The mast of a fogging robot is one plain pipe: fog rises in it and condensate runs back down. Heights are from its foot.

The foot stands on a ledge in the tank's socket, which is 70.4 mm square with 18.2 mm corners at the ledge, widens to 71.3 mm and holds the lowest 45 mm. Under it the fog arrives through a round chimney of 59 mm bore. The pipe's top presses on the head's seal at 486 mm, and a spigot of the head reaches 40 mm down inside, made to follow your bore. Tank and head have pads for 2.9 mm screws, behind the pipe at 34 mm and in front of it at 479 mm.

Somebody may push the head with 80 N, 510 mm up; more would tip the robot. The fog is dilute chlorine disinfectant. 2,000 a year.

The section is the same from end to end, so this is an extrusion sawn to 486 mm. PVC stands chlorine, is stiff for a plastic and comes out white without paint.

Outside it is 70 mm square with 18 mm corners, 0.2 mm clear of the socket on each side at the foot. A 2 mm wall leaves a bore of 66 mm. That is wider than the 59 mm chimney, so condensate on the walls meets the ledge and drains inward.

The push acts 465 mm above the socket's hold: 80 × 0.465 = 37 N m. On this section's 9,760 mm³ that is about 3.8 MPa, less than a tenth of what PVC yields at.

Two 3.1 mm holes, drilled in a jig through one wall each, pass the screws that pin the tube to tank and head.

The model, in build123d:

```python
"""Mist tube. The model's z = 0 is its foot; TUBE_TOP, SOCKET_Z and the screws' heights below count from the floor the robot stands on, 679 mm lower."""

import math
from build123d import *

TUBE_W, TUBE_R, TUBE_WALL, TUBE_TOP = 70, 18, 2, 1165
SOCKET_Z = (679, 734)
MAST_SCREW, HEAD_SCREW = (42.5, 713), (40.15, 1158)  # seat and height of the screws that pin the tube to tank and hub
PIN_HOLE = 3.1
LOW = (Align.CENTER, Align.CENTER, Align.MIN)
CUT = Mode.SUBTRACT


def tan(degrees):
    return math.tan(math.radians(degrees))


def square(width, r):
    return (-width / 2, width / 2, -width / 2, width / 2, r)


def outline(plan, z, inset=0, on=Plane.XY):
    """A rounded rectangle (x0, x1, y0, y1, corner radius) at height z, drawn in by inset."""
    x0, x1, y0, y1, r = plan
    with BuildSketch(on.offset(z)) as sketch:
        with Locations(((x0 + x1) / 2, (y0 + y1) / 2)):
            if r > inset and r:
                RectangleRounded(x1 - x0 - 2 * inset, y1 - y0 - 2 * inset, r - inset)
            else:
                Rectangle(x1 - x0 - 2 * inset, y1 - y0 - 2 * inset)
    return sketch.sketch


def pins(spots, d, start, end, draft=0, mode=Mode.ADD, on=Plane.XY):
    """A round boss or hole at each spot, d across at start and narrowing by the draft angle toward end."""
    length, way = abs(end - start), on.z_dir * math.copysign(1, end - start)
    with Locations(*[Plane(on.from_local_coords((x, y, start)), on.x_dir, way) for x, y in spots]):
        if draft:
            Cone(d / 2, d / 2 - length * tan(draft), length, align=LOW, mode=mode)
        else:
            Cylinder(d / 2, length, align=LOW, mode=mode)


REAR = Plane.XZ  # x and z as they are, its normal points to -y
FRONT = Plane((0, 0, 0), (-1, 0, 0), (0, 1, 0))
TUBE_PLAN = square(TUBE_W, TUBE_R)
TUBE_L = TUBE_TOP - SOCKET_Z[0]

with BuildPart() as tube:
    extrude(outline(TUBE_PLAN, 0), TUBE_L)
    extrude(outline(TUBE_PLAN, 0, TUBE_WALL), TUBE_L, mode=CUT)
    for on, (_, z) in ((REAR, MAST_SCREW), (FRONT, HEAD_SCREW)):
        pins([(0, z - SOCKET_Z[0])], PIN_HOLE, TUBE_W / 2, TUBE_W / 2 - TUBE_WALL, mode=CUT, on=on)

result = tube.part
```
